Job: hold a robot's water tank in its bay, and let it go when a finger presses down at the rear edge. The tank then slides out rearward.

Datum: floor under the robot's centre, y rearward, z up, mm.
- Tank, ABS: a channel in its top, 42 wide, floor at z 68, from y 128 to the rear wall's radius of 173. Two lugs on that floor, 1 high, at x ±8 to ±14, y 132.45 to 134.95, can locate your part.
- Deck above: z 73 to 76, ending at radius 163.5. A slot in it runs from x −10 to 10 and y 155.5 to 160.6.
- Behind the deck's edge a finger can reach down.

A full tank weighs about 0.35 kg; allow 10 N for a jolt while the robot is carried. It must snap in by itself when the tank is pushed home. The finger force should be a few newtons. Splash water, thousands of presses. 100,000 a year.

The channel is only 5 deep below the deck, so I use a flat spring instead of a pivot and coil: one ABS piece, welded to the ABS tank.

Two cross ribs at the front stand on the channel's floor with the tank's lugs between them. From there a plate 1.6 thick and 37 wide reaches back, 3 above the floor.

The barb, 18 wide, enters the deck's slot by 1. Its front is a ramp, so it dips by itself as the tank goes in; its upright rear face holds. 10 N over 18 × 1 mm is 0.6 MPa.

To free it, the barb must sink 1. It is 24 behind the ribs and the finger presses at 33, which takes about 4 N. The plate's root then sees 4 × 33 / 15.8 = 8 MPa, low enough for many presses. The finger's end sinks 1.7 of the 3 available.

A curved lip at the rear, up to z 74.5, is the push face.

CAD program (CadQuery, mm):

```python
"""Tank latch. A spring plate: pressing its rear edge lowers the barb out of the deck."""

import cadquery as cq

DRAFT = 0.6
DECK_UNDER, DECK_TOP = 73, 76
BODY_R = 173
TANK_FRONT = 128
TANK_LATCH_X, TANK_LATCH_SEAT, TANK_BARB_Y = 21, 68, 160.5
LATCH_RIB, LATCH_RIB_YS = 1.4, (TANK_FRONT + 3, TANK_FRONT + 7)

under = TANK_LATCH_SEAT + 3

# spring plate, its rear edge following the body
plate = (
    cq.Workplane("XY", origin=(0, TANK_FRONT + 2, under))
    .box(2 * (TANK_LATCH_X - 2.5), 200 - (TANK_FRONT + 2), 1.6, centered=(True, False, False))
    .edges("|Z and <Y")
    .fillet(2)
    .intersect(cq.Workplane("XY", origin=(0, 0, under)).circle(BODY_R - 2).extrude(1.6))
)

# ribs under the front edge, leaning in toward the seat
ribs = (
    cq.Workplane("XY", origin=(0, 0, under))
    .pushPoints([(0, y + LATCH_RIB / 2) for y in LATCH_RIB_YS])
    .rect(32, LATCH_RIB)
    .extrude(TANK_LATCH_SEAT - under, taper=DRAFT)
)

# curved lip along the rear edge
lip_height = DECK_TOP - 1.5 - (under + 1)
lip = (
    cq.Workplane("XY", origin=(0, 0, under + 1))
    .circle(BODY_R - 2.5)
    .circle(BODY_R - 4.5)
    .extrude(lip_height)
    .intersect(
        cq.Workplane("XY", origin=(0, 0, under + 1))
        .box(34, 200, lip_height, centered=(True, False, False))
    )
)

# barb, sketched in (y, z)
barb = (
    cq.Workplane("YZ")
    .polyline([
        (TANK_BARB_Y - 4.5, under + 1),
        (TANK_BARB_Y, under + 1),
        (TANK_BARB_Y, DECK_UNDER + 1),
        (TANK_BARB_Y - 0.8, DECK_UNDER + 1),
    ])
    .close()
    .extrude(9, both=True)
)

result = plate.union(ribs).union(lip).union(barb)
```
